- Side wall of the right-hand box girder of a 16 t rail cart; two of them stand 210 mm apart. 200 a year.
- Datum: the cart's middle lengthways, and heights from the wheel flanges' lowest point, 20 below the rail head.
- Deck underside at 558; end plates at ±2,583.
- Flanges between the webs, 210 x 20: the top one at 538 to 558, the bottom one at 80 to 100.
- Bearing pads, 270 in diameter, centred at ±1,900, height 195. Each takes a 170 mm housing that comes in from below and may lie 4 off its place.
- Cable tubes, 20 in diameter, cross at ±2,350, height 498. A 16 mm brake release guide crosses at -1,573, height 355.
- Nothing below height 70.
- The girder bears 124 kN m at mid-length under proof load, falling to almost nothing at its ends.

The web is one flat plate with many openings, so it is laser cut from 20 mm S235. It is 488 mm deep, from 70 up to the deck. With both flanges the girder's section modulus is about 3.37 million mm³, so 124 kN m gives 37 MPa.

Beyond the wheels there is little moment left. From ±2,025 the lower edge rises at 28 degrees, with a 50 mm radius at the knee, and 191 mm of depth remains at the end plate.

Each pad gets a 272 mm hole set 1 mm low. The girder is welded upside down, so the pad settles toward the deck and lands at its height. Below it a slot 184 mm wide lets the 170 mm housing in: 4 mm each side for weld error and 3 to spare. Above the pad 228 mm of web carries on unbroken.

The tubes' holes are 2 mm larger than the tubes and also sit 1 mm low. The guide has 1 mm of play all round.

CAD program (CadQuery, mm):

```python
"""Web."""

import math
import cadquery as cq

WHEELBASE = 3800
CLEARANCE = 50
RAIL_Z = 20  # the rail heads lie this far above the tips of the wheel flanges
AXLE_Y = WHEELBASE / 2
DECK_L = 5200
DECK_H = RAIL_Z + 550
THIN_PLATE, THICK_PLATE = 12, 20
UNDER = DECK_H - THIN_PLATE  # the deck's underside
LIP = 5  # the deck stands out over skirts and end plates
SKIRT_H = 120
END_OUT = DECK_L / 2 - LIP
END_IN = END_OUT - THIN_PLATE
KNEE_Y, NOSE_ANGLE, KNEE_R = AXLE_Y + 125, 28, 50  # the girder's ends rise like a boat's
BELLY = RAIL_Z + CLEARANCE
WELD_PLAY = 1  # round a tube or pad in its hole; with the frame on its back each lies toward the deck
WHEEL_D = 350
FLANGE_D = WHEEL_D + 2 * RAIL_Z
AXLE_Z = FLANGE_D / 2
PAD_D = 270
SEAT_D = 170
WELD_ERROR = 4
WEB_SLOT = SEAT_D + 2 * (WELD_ERROR + 3)
STAGES = [(3, 71, 19, -71, 1), (2, 83, 18, 5, 43), (1.5, 100, 21, 47, 71)]  # from the axle: module, teeth of wheel and pinion, face from and to
SHAFT_X = [sum(m * (wheel + pinion) / 2 for m, wheel, pinion, *_ in STAGES[:k]) for k in range(4)]
INPUT_X = SHAFT_X[-1]
RELEASE_ARM = 160
RELEASE_Y, RELEASE_Z = INPUT_X - AXLE_Y, AXLE_Z + RELEASE_ARM  # its rope runs through the right girder
GUIDE_D = 16
STATION_Y = 2350
STATION_Z = UNDER - SKIRT_H / 2
SLEEVE_PIPE_D = 20


def tan(angle):
    return math.tan(math.radians(angle))


tubes = [(RELEASE_Y, RELEASE_Z + WELD_PLAY, GUIDE_D)]

tip = BELLY + (END_IN - KNEE_Y) * tan(NOSE_ANGLE)
half = [(KNEE_Y, BELLY), (END_IN, tip), (END_IN, UNDER)]
web = (
    cq.Workplane("XY")
    .polyline(half + [(-x, y) for x, y in half[::-1]])
    .close()
    .extrude(THICK_PLATE)
    .edges("|Z")
    .edges("<Y")
    .fillet(KNEE_R)
)

# room for the pads, open below
pads = (
    cq.Workplane("XY")
    .pushPoints([(-AXLE_Y, AXLE_Z - WELD_PLAY), (AXLE_Y, AXLE_Z - WELD_PLAY)])
    .circle(PAD_D / 2 + WELD_PLAY)
    .extrude(THICK_PLATE)
)
slots = (
    cq.Workplane("XY")
    .pushPoints([(y, AXLE_Z / 2 - WELD_PLAY) for y in (-AXLE_Y, AXLE_Y)])
    .rect(WEB_SLOT, AXLE_Z)
    .extrude(THICK_PLATE)
)
web = web.cut(pads).cut(slots)

for y, z, d in [(-STATION_Y, STATION_Z, SLEEVE_PIPE_D), (STATION_Y, STATION_Z, SLEEVE_PIPE_D), *tubes]:
    web = web.cut(
        cq.Workplane("XY").center(y, z - WELD_PLAY).circle(d / 2 + WELD_PLAY).extrude(THICK_PLATE)
    )

result = web
```
